Under the hand of a welding robot, a pair of spur gears drives the last reducer. One plate must close the gear room and carry that reducer. Datum: the reducer's axis, with y toward the driving gear.

- Hand above: foot 128 wide, from y = -80 to 134, with both ends bulging 1.5 mm further at x = 0. M8 threads at (±54, -70), (±54, 72) and (±39, 121); 6 mm dowels at (±34, -69).
- Gear rooms in that foot: 114 mm round at the centre, and 78 mm round at y = 90.
- Reducer below, its face 10 mm under the foot: 160 mm case, 70 mm spigot, twelve M6 on a 146 circle, the first at 15°.
- Load: 610 N m peak about the axis, and about 290 N m of bending with the gun held level.
- Must hold grease and let it be drained.
- 400 a year.

The neighbours leave exactly 10 mm, and twelve M6 screws must find their threads in it. In C45 steel, 10 mm is 1.7 diameters of thread, so the reducer needs no nuts inside the gear room. I mill the plate from both sides and paint it.

The outline follows what has to be covered. A radius of 81 mm backs the whole reducer case. The front runs out to y = 135, which leaves 6 mm of land beyond the smaller gear room. Plain 9 mm holes take the M8 screws, and the closest heads still clear the reducer by about 2 mm.

Those six screws are not centred on the axis: under a pure torque the plate would slip about a point near y = 66, from which they sit 89 mm on average. To hold 610 N m by friction, each needs 610 / (6 x 0.089 x 0.15) = 7.6 kN, which is easy for an M8. The reamed dowel holes only locate. An M8 threaded hole at y = 118 drains the grease, and a set screw plugs it. Liquid gasket on the land seals the plate to the foot. Two of the reducer's M6 threads, at 75° and 105°, break through into the smaller gear room, so their screws go in with thread locker, which seals them too.

The part in build123d (millimetres):

```python
"""Foot plate."""

from collections import namedtuple
from math import acos, atan2, cos, degrees, dist, radians, sin, tan
from build123d import *

LEAD_IN = 0.6
TAPER = 1 / 10  # of Taper cuts; this plate has none
DRILL_POINT = 140
PITCH = {3: 0.5, 4: 0.7, 5: 0.8, 6: 1, 8: 1.25, 10: 1.5, 12: 1.75, 16: 2, 20: 2.5}
WAYS = {"+X": (1, 0, 0), "-X": (-1, 0, 0), "+Y": (0, 1, 0), "-Y": (0, -1, 0), "+Z": (0, 0, 1), "-Z": (0, 0, -1)}
MIDDLE = (0, 0)
Facing = namedtuple("Facing", "name side level shape height")
Pocket = namedtuple("Pocket", "name side level shape depth")
Seat = namedtuple("Seat", "name side level at d depth fit", defaults=[True])
Slit = namedtuple("Slit", "name side level shape width")
Taper = namedtuple("Taper", "name side level at d depth")
Bevel = namedtuple("Bevel", "name side level shape size")
Holes = namedtuple("Holes", "name side level points d depth thread sink ream point", defaults=[0, None, False, DRILL_POINT])


def spot(side, level, at=MIDDLE):
    u, v = at
    return Vector({"X": (level, u, v), "Y": (u, level, v), "Z": (u, v, level)}[side[-1]])


def on(side, level, at=MIDDLE, spin=0):
    """A place on a face, with z out of it."""
    return Plane(spot(side, level, at), WAYS["+Y" if side[1] == "X" else "+X"], WAYS[side]).location * Rot(0, 0, spin)


def polar(radius, angle, about=MIDDLE):
    return about[0] + radius * cos(radians(angle)), about[1] + radius * sin(radians(angle))


def bolt_circle(d, count, start=0, about=MIDDLE, group=(0,)):
    return [polar(d / 2, start + 360 * k / count + step, about) for k in range(count) for step in group]


def grid(us, vs):
    return [(u, v) for u in us for v in vs]


def corners(*points, r=0):
    """A polygon (u, v, radius) as a shape. A shape is the discs that a belt runs round anticlockwise; hollow ones have a negative radius."""
    if sum(a[0] * b[1] - a[1] * b[0] for a, b in zip(points, points[1:] + points[:1])) < 0:
        points = points[::-1]
    discs = []
    for before, here, after in zip(points[-1:] + points[:-1], points, points[1:] + points[:1]):
        radius = here[2] if len(here) > 2 else r
        a, b = ((Vector(p[:2]) - Vector(here[:2])).normalized() for p in (before, after))
        centre = Vector(here[:2]) + (a + b) * (radius / abs(a.cross(b).Z) if radius else 0)
        discs.append((centre.X, centre.Y, radius if b.cross(a).Z > 0 else -radius))
    return discs


def outline(axis, level, shape):
    """The sketch of a shape, square to an axis."""
    normals = [degrees(atan2(b[1] - a[1], b[0] - a[0]) - acos((a[2] - b[2]) / dist(a[:2], b[:2]))) for a, b in zip(shape, shape[1:] + shape[:1]) if a != b]
    with BuildSketch({"X": Plane.YZ.offset(level), "Y": Plane.XZ.offset(-level), "Z": Plane.XY.offset(level)}[axis[-1]]) as sketch:
        if len(shape) == 1:
            with Locations(shape[0][:2]):
                Circle(shape[0][2])
        else:
            edges = []
            for k, (u, v, r) in enumerate(shape):
                enter, leave, after = normals[k - 1], normals[k], shape[(k + 1) % len(shape)]
                turn = (leave - enter) % 360 - (360 if r < 0 else 0)
                if r:
                    edges.append(Edge.make_three_point_arc(*(polar(r, enter + turn * part, (u, v)) for part in (0, 0.5, 1))))
                edges.append(Edge.make_line(polar(r, leave, (u, v)), polar(after[2], leave, after[:2])))
            make_face(edges)
    return sketch.sketch


def chamfered(profile):
    """A turned profile (r, z, chamfer) as plain points."""
    points = []
    for before, here, after in zip(profile[-1:] + profile[:-1], profile, profile[1:] + profile[:1]):
        if len(here) == 2:
            points.append(here)
        else:
            points += [tuple(here[i] + (p[i] - here[i]) * here[2] / dist(p[:2], here[:2]) for i in (0, 1)) for p in (before, after)]
    return points


def half_section(profile):
    return outline("Y", 0, corners(*chamfered(profile)))


def tap_drill(d):
    return round(d - PITCH[d] + 0.01, 1)


def hole_profile(holes):
    """One hole from its mouth down: counterbore, thread, drilled length and point."""
    r = (tap_drill(holes.d) if holes.thread else holes.d) / 2
    mouth, sunk = (holes.sink[0] / 2, holes.sink[1]) if holes.sink else (holes.d / 2, 0)
    points = [(0, 0), (mouth, 0)] + [(mouth, -sunk), (holes.d / 2, -sunk)] * bool(sunk)
    points += [(holes.d / 2, -holes.thread), (r, -holes.thread)] * bool(holes.thread)
    return points + [(r, -holes.depth), (0, -holes.depth - r / tan(radians(holes.point / 2)))]


def machine(features):
    """Cuts bevels, facings, slits, pockets, seats and holes from the part that is being built."""
    bores = []
    for cut in features:
        if isinstance(cut, Bevel):
            chamfer(edges().filter_by_position(Axis.Z, cut.level - 0.01, cut.level + 0.01), cut.size)
            continue
        if isinstance(cut, (Facing, Slit, Pocket)):
            extrude(outline(cut.side, cut.level, cut.shape), -cut.depth if isinstance(cut, Pocket) else cut[-1], dir=WAYS[cut.side], mode=Mode.SUBTRACT)
            continue
        if isinstance(cut, Seat):
            mouth = [(cut.d / 2 + LEAD_IN, 0), (cut.d / 2, -LEAD_IN)] if cut.fit else [(cut.d / 2, 0)]
            tool, points = turned([(0, 0), *mouth, (cut.d / 2, -cut.depth), (0, -cut.depth)]), [cut.at]
        elif isinstance(cut, Taper):
            tool, points = turned([(0, 0), (cut.d / 2, 0), ((cut.d - TAPER * cut.depth) / 2, -cut.depth), (0, -cut.depth)]), [cut.at]
        else:
            tool, points = turned(hole_profile(cut)), cut.points
        bores += [on(cut.side, cut.level, at) * tool for at in points]
    if bores:
        add(bores, mode=Mode.SUBTRACT)


def turned(profile, features=()):
    with BuildPart() as part:
        revolve(half_section(profile), Axis.Z)
        machine(features)
    return part.part


Reducer = namedtuple("Reducer", "d flange spigot spigot_length case_end carrier output case_screws case_screw sunk output_screws output_screw ratio")
J6_REDUCER = Reducer(160, 22, 70, 6, 22, 110, 38, bolt_circle(146, 12, 15), 6, 6.2, bolt_circle(98, 4, 0, group=(-15, 15)), 8, 41)
FOOT_Z = -110
J6_Z = -120
FOOT_SCREWS, FOOT_DOWELS = grid((-54, 54), (-70, 72)) + grid((-39, 39), (121,)), grid((-34, 34), (-69,))  # the screws stand clear of the J6 reducer
FOOT_PLATE = [(*MIDDLE, 81), (52, 84, 12), (39, 121, 14), (-39, 121, 14), (-52, 84, 12), (*MIDDLE, 81), (-54, -70, 10), (54, -70, 10)]
FOOT_BOLTS = Holes("screw holes", "-Z", 0, FOOT_SCREWS, 9, 11)
FOOT_OUTLET = Holes("grease outlet", "-Z", 0, [(0, 118)], 8, 16, 13)  # opens into the smaller gear room; an M8 set screw plugs it
FOOT_PLATE_CUTS = [Seat("reducer seat", "-Z", 0, MIDDLE, J6_REDUCER.spigot, 11), Holes("reducer threads", "-Z", 0, J6_REDUCER.case_screws, 6, 14, 12), Holes("dowel holes", "-Z", 0, FOOT_DOWELS, 6, 12, ream=True), FOOT_BOLTS, FOOT_OUTLET]
shape = FOOT_PLATE
thickness = FOOT_Z - J6_Z
features = FOOT_PLATE_CUTS

with BuildPart() as part:
    extrude(outline("Z", 0, shape), thickness, dir=WAYS["+Z"])
    machine(features)

result = part.part
```
